The two drive wheels of a driverless pallet truck hang on a rocker that tilts on a fixed pin. This part holds the front end of that pin in the chassis. Measure from the pin's axis.

- The pin is 25 mm in diameter, lies along the truck and is pushed in from the front.
- Two upright chassis plates stand either side, with their inner faces 100 mm from the axis. They reach from 99 mm below it to 46 mm above.
- A keeper lies against the front face and stops the pin from sliding or turning out. Its two M4 studs stand 40 mm either side of the axis and reach 7 mm into this part.
- The rocker's bush begins 14.5 mm behind the front face. Shim rings 25 × 35, 2 mm thick in all, fill most of the gap between it and this part.
- Through these rings the rocker pushes forward on the rear face when the truck drives off nose first: 3 kN at the wheels' peak torque (two of 120 N m, on a radius of 80 mm).
- Worst load from the pin: 5 kN, upward.
- The pin's rear hole is in another plate 244 mm behind, and the two must line up.
- 200 a year.

The part is a beam between two chassis plates with a hole at mid-span, 1 mm below mid-height. A 200 × 80 rectangle of 12 mm S355 fills the gap exactly and is welded at both ends.

With 5 kN at mid-span the bending moment is 5,000 × 200 / 4 = 250 N m. Through the hole the section modulus is about 12,400 mm³, so the stress is only 20 MPa. The rocker's thrust bends the plate the weak way: 3,000 × 200 / 4 = 150 N m on (80 − 25) × 12² / 6 = 1,320 mm³ gives 114 MPa. Both together make 134 MPa, against a yield of 355. So the thickness serves the thrust, and the pin too: 12 mm gives it a seat at 17 MPa and leaves 2.5 mm to the bush for the shim rings.

The outline is laser-cut, and the two M4 holes are drilled and tapped for the keeper's studs. Welding would pull a finished bore out of line with the rear one. So the 25.03 bore is reamed after welding, through both plates in one pass.

The part in build123d (millimetres):

```python
"""Pivot plate, drawn lying: the origin is on the pin's axis in the front face, y points up and z to the rear."""

from functools import cache
from build123d import *

HATCH_SCREW_Y = 40
PLATE = 12
KEEL_Y = 100
PIVOT_Z = 144
PIVOT_D = 25
PIVOT_PLATE_Z = (105, 185)
PRESS = 0.03
CUT = Mode.SUBTRACT
MIDDLE = [(0, 0)]
STANDING = (Align.CENTER, Align.CENTER, Align.MIN)


def pm(v):
    return -v, v


def station(axis, span):
    """The plane at which a feature along that axis starts: x has (y, z), y has (x, z), z has (x, y)."""
    return {"x": Plane.YZ.offset(min(span)), "y": Plane.XZ.offset(-max(span)), "z": Plane.XY.offset(min(span))}[axis]


def block(xs, ys, zs, mode=Mode.ADD):
    with Locations((min(xs), min(ys), min(zs))):
        Box(*(max(s) - min(s) for s in (xs, ys, zs)), align=Align.MIN, mode=mode)


def rounds(axis, d, spots, span, mode=Mode.ADD):
    with Locations(*[station(axis, span).location * Pos(*spot) for spot in spots]):
        Cylinder(d / 2, max(span) - min(span), align=STANDING, mode=mode)


def holes(axis, d, spots, span):
    rounds(axis, d, spots, span, CUT)


@cache
def make_pivot_plate():
    with BuildPart() as plate:
        block(pm(KEEL_Y), [z - PIVOT_Z for z in PIVOT_PLATE_Z], (0, PLATE))
        holes("z", PIVOT_D + PRESS, MIDDLE, (0, PLATE))
        holes("z", 4, [(u, 0) for u in pm(HATCH_SCREW_Y)], (0, PLATE))
    return plate.part


result = make_pivot_plate()
```
